- Job: lead static charge from a drive tray's steel side to the bay wall, at two places, through 500 insertions.
- Datum: outer face of the steel side is z = 0; x runs forward along the tray.
- The bay wall passes at z 2.2 to 2.6.
- A plastic rail, 2 thick, covers the strip. Windows 13.4 × 3.5 are centred at x −72 and −28. Under it runs a channel 3.1 wide, x −81.8 to −18.2: 0.2 deep between x −59.2 and −40.8, sloping to 1.25 deep beyond. A recess 5.6 wide and 0.2 deep spans x −59.0 to −43.9.
- A steel hook, 2.7 wide, rises from the side at x −54.8 and points forward to −50.8. The strip, lying in the rail, drops over it 2.6 further forward, then slides rearward.
- A rail stud, 2.7 wide, stands at x −51.7 to −50.2.
- Needed: 1,000,000 a year.

Contact has to survive a wall that varies by 0.4, so the strip needs a long, soft travel. I stamp it from 0.1 stainless spring steel 301, with bends of 0.6 radius, six times the thickness, laid across the grain.

Each bow peaks at 3.85, so the wall presses it in by 1.25 to 1.65. A bow on a flat strip would take all of that in its own bends. Here it stands on a leaf 8.6 long, sloped by 7°, which lifts it and its free foot by 1.05. The leaf gives first, then the foot lands and the bow flexes for the rest. The foot is free to slide. The force is estimated at 1.5 N, still to be tested.

The middle widens to a 5.2 pad, trapped between rail and steel. Its eye passes over the hook, and a 1.5 bar across the eye ends up between hook and stud, which fixes the strip lengthwise without a fastener.

The model, in CadQuery:

```python
"""Ground strip."""

from math import cos, radians, sin
import cadquery as cq

PLAY = 0.2
TAB_W = 2.7
CUTOUT_R = 0.4
HOOK_XS = (-102.5, -54.8, -11.4)
HOOK_CUTOUT = 8.5
BOW_XS = (-72, -28)
LEDGE_X, RAIL_SLIDE = 1.5, 2.6  # from a hook's root; the way a rail slides to lock
FOIL, FOIL_R = 0.1, 0.6
BOW_STEEP, BOW_SLOPE, BOW_LEG, BOW_SIDE = 75, 28, 0.15, 3.4
BOW_RUNS = [(BOW_LEG, BOW_SLOPE - BOW_STEEP), (BOW_SIDE, -2 * BOW_SLOPE), (BOW_SIDE, BOW_SLOPE - BOW_STEEP)]
BOW_HALF = (2 * FOIL_R + FOIL) * sin(radians(BOW_STEEP)) + BOW_LEG * cos(radians(BOW_STEEP)) + BOW_SIDE * cos(radians(BOW_SLOPE))
LEAF_L, LEAF_ANGLE, FOOT_L = 8.6, 7, 3.5  # each bow rides on a leaf, which gives before the bow itself bends
LEAF_RUN, LEAF_LIFT = LEAF_L * cos(radians(LEAF_ANGLE)), LEAF_L * sin(radians(LEAF_ANGLE))
FLAT_X = (BOW_XS[0] + BOW_HALF + LEAF_RUN, BOW_XS[1] - BOW_HALF - LEAF_RUN)
STRIP_X = (BOW_XS[0] - BOW_HALF - FOOT_L, BOW_XS[1] + BOW_HALF + FOOT_L)
STRIP_RUNS = [(FOOT_L, BOW_STEEP), *BOW_RUNS, (BOW_LEG, BOW_STEEP - LEAF_ANGLE), (LEAF_L, LEAF_ANGLE), (FLAT_X[1] - FLAT_X[0], LEAF_ANGLE),
              (LEAF_L, BOW_STEEP - LEAF_ANGLE), *BOW_RUNS, (BOW_LEG, BOW_STEEP), (FOOT_L, 0)]
EYE_X, EYE_W, PAD_W = (HOOK_XS[1] - RAIL_SLIDE - PLAY, HOOK_XS[1] + HOOK_CUTOUT + 1), 3.6, 5.2
PAD_X = (EYE_X[0] - 1.2, EYE_X[1] + 1.2)
BAR_X = (HOOK_XS[1] + LEDGE_X, HOOK_XS[1] + LEDGE_X + 1.5)  # across the eye, caught between the hook and a stud of the rail
EYE_XS = [(EYE_X[0], BAR_X[0]), (BAR_X[1], EYE_X[1])]


def span(xs, width, radius):
    """A rounded plate between two x, centred on y = 0 and as thick as the foil."""
    return (
        cq.Workplane("XY")
        .center(sum(xs) / 2, 0)
        .rect(xs[1] - xs[0], width)
        .extrude(FOIL)
        .edges("|Z")
        .fillet(radius)
    )


def folded(start, heading, runs, thick, radius):
    """The section of bent sheet whose middle runs straight, then turns, for each (length, degrees)."""
    x, z = start
    stations = [(x, z, heading)]
    for length, turn in runs:
        x += length * cos(radians(heading))
        z += length * sin(radians(heading))
        stations.append((x, z, heading))
        if turn:
            # Half the bend at a time, for the arc's middle and its end
            chord = 2 * (radius + thick / 2) * sin(radians(abs(turn) / 4))
            for _ in range(2):
                x += chord * cos(radians(heading + turn / 4))
                z += chord * sin(radians(heading + turn / 4))
                heading += turn / 2
                stations.append((x, z, heading))

    left, right = (
        [(x - d * sin(radians(a)), z + d * cos(radians(a))) for x, z, a in stations]
        for d in (thick / 2, -thick / 2)
    )
    section = cq.Workplane("XZ").moveTo(*right[0])
    for side in (left, right[::-1]):
        section = section.lineTo(*side[0]).lineTo(*side[1])
        for middle, end, far in zip(side[2::3], side[3::3], side[4::3]):
            section = section.threePointArc(middle, end).lineTo(*far)
    return section.close()


strip = folded((STRIP_X[0], LEAF_LIFT + FOIL / 2), 0, STRIP_RUNS, FOIL, FOIL_R).extrude(TAB_W / 2, both=True)

# Pad whose eye goes over the middle hook
strip = strip.union(span(PAD_X, PAD_W, CUTOUT_R))
for eye in EYE_XS:
    strip = strip.cut(span(eye, EYE_W, PLAY))

result = strip
```
